- Joins an electric gripper to a robot's tool face, through a 5 mm camera plate that lies between them.
- Datum: centre of the tool face, x along the fingers' opening.
- Tool face: recess 31.5 H7, 6 mm deep; four M6 threads, 9.5 mm deep, on a 50 mm circle at 45° to x.
- Camera plate: a 31.5 mm hole in the middle, clearance holes for the M6 screws, and a 6 mm pin at x = 25 that stands 3 mm proud.
- Gripper: a flat base 54 mm along x and 40 mm across, with a 22 mm spigot 4 mm long. Its two sides at x = ±27 each have two M5 threads, 20 mm apart, 12 mm above the base.
- Room: a camera's mount begins 40 mm from the centre, along y.
- Load: 12 N m from the wrist at peak.
- The gripper must come back to the same place after a change.
- 200 a year.

Repeatable position comes from close fits, so the bracket is milled from 6061-T6 in two set-ups on a five-axis mill. A 31.46 mm pilot, 8 mm long, goes through the camera plate and 3 mm into the recess. The pilot centres, so the pin must only stop rotation: it enters a radial slot 6.02 mm wide and 7 mm long. A round hole would fight the pilot.

The gripper stands on a 14 mm floor, centred by a 22 mm bore. The M6 heads sink 7 mm into that floor, so they lie below the gripper's base. Two cheeks 54.1 mm apart hold the gripper square with 0.05 mm on each side, and have an 0.8 mm lead-in.

Each cheek is 3.95 mm thick with two 5.5 mm holes for M5 screws. At 12 N m, each screw carries about 12/0.054/2 = 111 N. The block measures 62 x 50 mm, clear of the camera's mount.

The part in FreeCAD (millimetres):

```python
"""Gripper bracket. The gripper stands on its floor, centred by its bore and clocked by its cheeks. z = 0 is the bracket's seat on the camera plate, 5 mm out from the tool face."""

import math
import FreeCAD as App
import Part
from FreeCAD import Vector

CLEAR = {2: 2.4, 2.5: 2.9, 3: 3.4, 4: 4.5, 5: 5.5, 6: 6.6, 8: 9, 16: 17}
SLIP = 0.04
LEAD = 0.4  # lead-in chamfer


class TOOL:  # ISO 9409-1-50-4-M6
    pcd = 50
    recess = 31.5
    pin = 6


class CAMERA:
    t = 5


class BRACKET:
    x = 62
    y = 50
    t = 14
    sunk = (11, 7)
    high = 35
    gap = 54.1
    lead = 0.8
    bore = 22
    screw_y = 10
    screw_z = 26


class PIN_SLOT:  # along the radius: the pilot centres the gripper's bracket, and the pin only clocks it
    wide = TOOL.pin + SLIP / 2
    long = 7
    deep = 4


DOWN = Vector(0, 0, -1)
BOTH = (1, -1)


def twofold(half):
    return half + [(-x, z) for x, z in half[::-1]]


def circle_of(d, count, z=0, start=0):
    angles = [math.radians(start + k * 360 / count) for k in range(count)]
    return [Vector(d / 2 * math.cos(a), d / 2 * math.sin(a), z) for a in angles]


def drilled(places, d, deep):
    return [Part.makeCylinder(d / 2, deep, at, inward) for at, inward in places]


CHEEK_SCREWS = [(Vector(i * BRACKET.x / 2, j * BRACKET.screw_y, BRACKET.screw_z), Vector(-i, 0, 0)) for i in BOTH for j in BOTH]


def pin_slot():
    x, r = TOOL.pcd / 2, PIN_SLOT.wide / 2
    a = PIN_SLOT.long / 2 - r
    p1, p2, p3, p4 = Vector(x - a, -r, 0), Vector(x + a, -r, 0), Vector(x + a, r, 0), Vector(x - a, r, 0)
    return Part.Face(Part.Wire([
        Part.LineSegment(p1, p2).toShape(),
        Part.Arc(p2, Vector(x + a + r, 0, 0), p3).toShape(),
        Part.LineSegment(p3, p4).toShape(),
        Part.Arc(p4, Vector(x - a - r, 0, 0), p1).toShape(),
    ]))


cheek = BRACKET.gap / 2
bolts = [(at, DOWN) for at in circle_of(TOOL.pcd, 4, BRACKET.t, 45)]

bracket = Part.makeBox(BRACKET.x, BRACKET.y, BRACKET.high, Vector(-BRACKET.x / 2, -BRACKET.y / 2, 0))
corners = [e for e in bracket.Edges if abs(e.CenterOfMass.z - BRACKET.high / 2) < 0.01 and len(e.Vertexes) == 2 and abs(e.Length - BRACKET.high) < 0.01]
bracket = bracket.makeFillet(3, corners)

points = twofold([(cheek, BRACKET.t), (cheek, BRACKET.high - BRACKET.lead), (cheek + BRACKET.lead, BRACKET.high)])
points = [Vector(x, -BRACKET.y, z) for x, z in points]
gap = Part.Face(Part.makePolygon(points + points[:1])).extrude(Vector(0, 2 * BRACKET.y, 0))
bracket = bracket.cut(gap)

pilot_high = CAMERA.t + 3
pilot = Part.makeCylinder((TOOL.recess - SLIP) / 2, pilot_high, Vector(0, 0, -pilot_high))
pilot = pilot.makeChamfer(LEAD, [e for e in pilot.Edges if abs(e.CenterOfMass.z + pilot_high) < 0.01])
bracket = bracket.fuse(pilot).removeSplitter()

bracket = bracket.cut(Part.makeCylinder(BRACKET.bore / 2, pilot_high + BRACKET.high, Vector(0, 0, -pilot_high)))
bracket = bracket.cut(drilled(bolts, CLEAR[6], BRACKET.t))
bracket = bracket.cut(drilled(bolts, *BRACKET.sunk))
bracket = bracket.cut(pin_slot().extrude(Vector(0, 0, PIN_SLOT.deep)))
bracket = bracket.cut(drilled(CHEEK_SCREWS, CLEAR[5], 5))

result = bracket.removeSplitter()
Part.show(result)
```
